Design the solid foot on which a trolley's handle post pivots and locks. Heights are from the deck, the rest from the post's centre line.

A 10 mm pin crosses at 20, held in lugs with 34 between them; allow a 1 mm washer and 1 mm of float on each side. The handle folds 90 degrees rearward. The post, a 30 x 30 x 2 tube, begins at 76 and is welded on.

A lock bolt slides down the middle. Its body is 19.94 across, with its top at 48, and rises 9; above it is a 14 mm stem. A spring, 17 across, sits on the body and pushes against the foot at 78. A 5 mm cross pin, 5.5 before fitting and 28 long, goes through the bolt at 34 and travels with it.

Below the deck the bolt takes 5.9 kN fore and aft. It must stay oiled. 800 yearly.

The lugs leave 30 mm for the foot, the post's own size, so I saw it from 30 mm square bar in S355, mill its edges and slots, and bore it.

The bore is 20 mm, a running fit, up to 66. The raised body reaches 57, so it stays guided. Above that the bore narrows slightly to 19.6 for the spring, which seats at 78, and a 14.5 hole lets the stem through. A 25 x 6 spigot centres the tube for welding.

Beside the bore 5 mm of wall is left at each end of the pin. With about 6.1 kN on it that is 61 MPa of bearing pressure.

The foot stops 0.5 above the deck, so that the bolt takes the load both ways and not the deck. Its rear edge is rounded to 19.5 about the pivot, or it couldn't fold. Slots 6.6 wide let the cross pin travel, and a 3 mm hole takes oil.

The model, in CadQuery:

```python
"""Handle foot."""

import cadquery as cq

SIDES = (-1, 1)
LEAD_IN = 0.5
TUBE = 30
TUBE_R = 3
PIVOT_H, PIVOT_D = 20, 10
TRACK_H, TRACK_W = (33, 68), 6.6  # the slot in which the lock pin runs
OIL_H, OIL_Y, OIL_D = 45, 9, 3  # oil hole for the lock bolt
FOOT_H, FOOT_SPIGOT = 76, (25, 6)  # each upright ends in a solid foot, butt-welded to it and ground flush
FOOT_GAP = 0.5
FOOT_R = PIVOT_H - FOOT_GAP
BOLT_BORE = 20
GUIDE_TOP, SPRING_SEAT, SPRING_ROOM_D, STEM_HOLE = 46, 58, 19.6, 14.5  # the first two are heights from the pivot, not from the deck


def turned(*corners):
    """A round piece, from the corners of its half section: (radius, z)."""
    return cq.Workplane("XZ").polyline(corners).close().revolve(360, (0, 0), (0, 1))


(spigot, high), bore, guide, seat = FOOT_SPIGOT, BOLT_BORE / 2, PIVOT_H + GUIDE_TOP, PIVOT_H + SPRING_SEAT
top = FOOT_H + high

foot = (
    cq.Workplane("XY", origin=(0, 0, FOOT_GAP))
    .rect(TUBE, TUBE)
    .extrude(FOOT_H - FOOT_GAP)
    .edges("|Z")
    .fillet(TUBE_R)
)
foot = foot.union(
    turned((0, FOOT_H), (spigot / 2, FOOT_H), (spigot / 2, top - LEAD_IN), (spigot / 2 - LEAD_IN, top), (0, top))
)
foot = foot.cut(
    turned((0, FOOT_GAP), (bore + LEAD_IN, FOOT_GAP), (bore, FOOT_GAP + LEAD_IN), (bore, guide), (SPRING_ROOM_D / 2, guide), (SPRING_ROOM_D / 2, seat),
           (STEM_HOLE / 2, seat), (STEM_HOLE / 2, top), (0, top))
)

# the rear edge is rounded, so that it can fold
rear = (
    cq.Workplane("YZ")
    .rect(TUBE, PIVOT_H, centered=False)
    .extrude(TUBE, both=True)
    .cut(cq.Workplane("YZ").center(0, PIVOT_H).circle(FOOT_R).extrude(TUBE, both=True))
)
track = (
    cq.Workplane("YZ")
    .center(0, sum(TRACK_H) / 2)
    .slot2D(TRACK_H[1] - TRACK_H[0] + TRACK_W, TRACK_W, 90)
    .extrude(TUBE, both=True)
)
oil = cq.Workplane("YZ").center(OIL_Y, OIL_H).circle(OIL_D / 2).extrude(TUBE, both=True)
foot = foot.cut(rear).cut(track).cut(oil)

for s in SIDES:
    side = cq.Plane(origin=(s * TUBE / 2, 0, PIVOT_H), xDir=(0, 1, 0), normal=(s, 0, 0))
    foot = (
        foot.copyWorkplane(cq.Workplane(side))
        .pushPoints([(0, 0)])
        .cskHole(PIVOT_D, PIVOT_D + 2 * LEAD_IN, 90, depth=TUBE / 2)
    )

result = foot
```
